Please design the bearing for the ankle of a leg brace. The foot swings through 25 degrees at every step, up to 5,000 steps a day.

The foot's steel tongue is 3 mm thick and has a 15 mm bore. It hangs midway in a fork with a gap of 6.2 mm, on a fixed steel pin of 12.94 mm diameter. The bearing belongs to the tongue. It must also keep the tongue off both cheeks of the fork. On the leg side a ring 22 mm across, 1.5 thick and with a 15 mm bore does that, and your part has to carry it.

At worst the pin presses with 3,280 N. Water and grit come in from the shoe, and the clinic can grease the joint once a year. Quantity: 100 a year.

The tongue alone would give 3 mm of bearing length, and 3,280 / (13 x 3) is 84 MPa. So the bushing uses almost the whole fork: 6 mm long, which halves it to 42 MPa and leaves 0.2 mm of end play. Greased phosphor bronze bears that in slow swinging, and it does not rust.

It is turned in one piece, with a 13 mm bore and a 1 mm wall. The outside is 15.04 mm for a press fit in the tongue. A flange, 22 mm across and 1.5 thick, seats on the tongue's outer face and runs on that cheek. The sleeve passes the tongue by 1.5 mm on the leg side, and the ring is pressed on there. A 0.3 mm chamfer leads that end in.

The model, in OpenSCAD:

```openscad
// Ankle bushing. Greased bronze, 0.2 mm shorter than the fork's gap: 3,280 N from the pin press it with 42 MPa. Its flange and the ring on its far end run on the cheeks.
//
// z runs along the pin, away from the leg. The fork's outsides lie at z = -12 and 1, and the bushing from -8.5 to -2.5.

$fn = 96;

lead_in = 0.3;
ankle_in = -12;
ankle_out = 1;
barrel_d = 13;
ankle_bush_d = 15;
bush_grip = 0.04;
thrust_d = 22;
thrust_t = 1.5;
stirrup_t = 3;
stirrup_z = (ankle_in + ankle_out - stirrup_t) / 2;  // the tongue's face toward the leg

thrust_in = stirrup_z - thrust_t;
thrust_out = stirrup_z + stirrup_t + thrust_t;

module ankle_bushing_profile() {
    r = (ankle_bush_d + bush_grip) / 2;
    seat_z = stirrup_z + stirrup_t;
    polygon([
        [barrel_d / 2, thrust_in],
        [r - lead_in, thrust_in],
        [r, thrust_in + lead_in],
        [r, seat_z],
        [thrust_d / 2, seat_z],
        [thrust_d / 2, thrust_out],
        [barrel_d / 2, thrust_out]
    ]);
}

module bushing() {
    rotate_extrude() ankle_bushing_profile();
}

bushing();
```
